- Turns a picture drum at 2 rpm round fixed LEDs; the drum comes off by hand.
- Datum: deck top, on the axis (mm).
- Deck (ABS): greased groove, radius 35.1 to 37.3, walls 1.5 high; journal 40.8 across, 4.5 high. LEDs stand in the open middle.
- Pinion: 13 teeth, module 0.7, 20°, shift +0.3, at 27.95 from the axis, z 0.4 to 4.1, 10.3 rpm. It can give 0.07 N m at the turntable.
- Three screw heads, 8 across, at radius 42.6, underside z 7.3, may hold the rim down; their posts are 5.2 across.
- Drum: floor at z 7, 1.6 thick, inner radius 29.9; three tabs, 14° wide, reach in to radius 27.2. It frees by 20° anticlockwise. Three ramped notches (22°), 0.7 deep, lie under it at radius 32, each centred 30° clockwise of a tab's near end, seen from above.
- Fingers must not reach the gears. Turning mass 58 g. 50,000 a year.

Speed comes first: 10.3 to 2 rpm asks for 67 teeth, shifted by -0.3 to match the pinion.

- Moulded acetal slides well on ABS, so plate, gear and bearing are one piece. Friction is about 0.57 N x 0.3 x 0.036 m = 0.006 N m.
- A ring under the plate runs in the groove and closes off the gears. The gear's bore runs on the journal. All three lie in one mould half, so they run true.
- The plate is 1.8 thick and 79 across, which puts its rim under the screw heads.
- Three hooks hold the drum's tabs with 0.3 of play. Windows below them let the mould form the hooks without slides. Raised rails between the locks let the tabs drop in only at an entry.
- A spring finger, 1.5 thick, 2.6 wide and 12 long to its ridge, clicks into the drum. It frees at about 0.05 N m, below what the motor holds.

The model, in CadQuery:

```python
"""Turntable. The deck's top, the brief's datum, lies at z = 78 here."""

from math import acos, cos, degrees, pi, radians, sin, tan
import cadquery as cq

WALL = 2
RIB = 1.2
DRAFT = 1
LONG_DRAFT = 0.6  # on the gear's bore
SLOPE, LEAN = tan(radians(DRAFT)), tan(radians(LONG_DRAFT))
TWIST = 20
STOP_ARC = 4
TAB_ARC, HOOK_ARC, HOOK_PLAY = 14, 15, 0.3
CATCH_END, CATCH_W, CATCH_SLOT, CATCH_SINK = 3, 2.6, 1.2, 0.3  # a spring finger, whose ridge clicks into a notch
DRUM_RIDGE = (5.6, 1, 22)
DRUM_CATCH_Y = 32
DRUM_CATCH_L = 12
DECK_Z = 76
DECK_TOP = DECK_Z + WALL
MODULE = 0.7
GEAR_TEETH = 67
SHIFT = 0.3
BACKLASH = 0.16
PRESSURE = 20
GEAR_WIDE = 4.5
TABLE_TOP, TABLE_T, TABLE_R, TABLE_HOLE = 85, 1.8, 39.5, 20.5
RUNNER_R = 35.5
RUNNER_T = 1.4
HUB_R, HOOK_R, HOOK_T = 27, 29.5, 1.4
DRUM_T = 1.6


def polar(r, angle):
    return r * cos(radians(angle)), r * sin(radians(angle))


def ring(points):
    """An (r, z) outline turned about the z axis."""
    return cq.Workplane("XZ").polyline(points).close().revolve(360, (0, 0, 0), (0, 1, 0))


def sector(r0, r1, z0, z1, start, arc):
    """A part of a flat ring about the z axis."""
    middle, end = start + arc / 2, start + arc
    return (
        cq.Workplane("XY", origin=(0, 0, z0))
        .moveTo(*polar(r0, start))
        .lineTo(*polar(r1, start))
        .threePointArc(polar(r1, middle), polar(r1, end))
        .lineTo(*polar(r0, end))
        .threePointArc(polar(r0, middle), polar(r0, start))
        .close()
        .extrude(z1 - z0)
    )


def gear_outline(plane, teeth, shift):
    """Involute teeth, the first on the x axis."""
    pitch = MODULE * teeth / 2
    base, root, tip = pitch * cos(radians(PRESSURE)), pitch + MODULE * (shift - 1.25), pitch + MODULE * (shift + 1)
    involute = lambda a: tan(a) - a
    thick = MODULE * (pi / 2 + 2 * shift * tan(radians(PRESSURE))) - BACKLASH / 2
    half = lambda r: degrees(thick / 2 / pitch + involute(radians(PRESSURE)) - involute(acos(min(base / r, 1))))
    outline = plane.moveTo(*polar(root, -half(root)))
    for k in range(teeth):
        turn = 360 * k / teeth
        rise, fall = ([polar(r, turn + side * half(r)) for r in (root, (root + tip) / 2, tip)] for side in (-1, 1))
        if k:
            outline = outline.lineTo(*rise[0])
        outline = outline.threePointArc(rise[1], rise[2]).lineTo(*fall[2]).threePointArc(fall[1], fall[0])
    return outline.close()


def ridge(size, length):
    """A catch's ridge along y."""
    wide, high, ramp = size
    crest = wide / 2 - high / tan(radians(ramp))
    return (
        cq.Workplane("XZ")
        .polyline([
            (-wide / 2, -CATCH_SINK),
            (wide / 2, -CATCH_SINK),
            (crest, high - CATCH_SINK),
            (-crest, high - CATCH_SINK),
        ])
        .close()
        .extrude(length / 2, both=True)
    )


under, hook_z = TABLE_TOP - TABLE_T, TABLE_TOP + DRUM_T + HOOK_PLAY
top, runner = hook_z + HOOK_T, (under - DECK_TOP) * SLOPE
gear_z = under - GEAR_WIDE

table = cq.Workplane("XY", origin=(0, 0, under)).circle(TABLE_R).extrude(TABLE_T)
gear = gear_outline(cq.Workplane("XY", origin=(0, 0, gear_z)), GEAR_TEETH, -SHIFT).extrude(GEAR_WIDE)
bore = ring([
    (0, gear_z),
    (TABLE_HOLE + (TABLE_TOP - gear_z) * LEAN, gear_z),
    (TABLE_HOLE, TABLE_TOP),
    (0, TABLE_TOP),
])
table = table.union(gear).cut(bore)
table = table.union(ring([
    (RUNNER_R + runner / 3, DECK_TOP),
    (RUNNER_R + RUNNER_T, DECK_TOP),
    (RUNNER_R + RUNNER_T + runner, under),
    (RUNNER_R - runner / 2, under),
]))

# twist lock: a hub that centres the drum, a hook over its moulding window, and two end walls
entry = TAB_ARC + TWIST
window = sector(HUB_R, HOOK_R + 0.2, under, TABLE_TOP, 0, HOOK_ARC)
lock = sector(HUB_R - HOOK_T, HUB_R, TABLE_TOP, top, -STOP_ARC, entry + 2 * STOP_ARC)
lock = lock.union(sector(HUB_R - 1, HOOK_R, hook_z, top, -STOP_ARC, STOP_ARC + HOOK_ARC))
for start in (-STOP_ARC, entry):
    lock = lock.union(sector(HUB_R - 1, HOOK_R, TABLE_TOP, top, start, STOP_ARC))
# a rail carries the tabs from lock to lock, so they can only drop in at an entry
lock = lock.union(sector(HOOK_R - 0.5 - RIB, HOOK_R - 0.5, TABLE_TOP, top, entry + 1, 118 - entry))
for angle in (0, 120, 240):
    table = table.cut(window.rotate((0, 0, 0), (0, 0, 1), angle))
    table = table.union(lock.rotate((0, 0, 0), (0, 0, 1), angle))

# the drum's catch is cut free on three sides
catch = cq.Workplane("XY", origin=(-DRUM_CATCH_L, DRUM_CATCH_Y, under))
finger = catch.box(DRUM_CATCH_L + CATCH_END, CATCH_W, TABLE_T, centered=(False, True, False))
slot = catch.box(
    DRUM_CATCH_L + CATCH_END + CATCH_SLOT, CATCH_W + 2 * CATCH_SLOT, TABLE_T, centered=(False, True, False)
).cut(finger)
sink = cq.Workplane("XY", origin=(-DRUM_CATCH_L, DRUM_CATCH_Y, TABLE_TOP)).box(
    DRUM_CATCH_L + CATCH_END + CATCH_SLOT / 2, CATCH_W + CATCH_SLOT, 2 * CATCH_SINK, centered=(False, True, True)
)
table = table.cut(slot).cut(sink)
table = table.union(ridge(DRUM_RIDGE, CATCH_W).translate((0, DRUM_CATCH_Y, TABLE_TOP)))

result = table
```
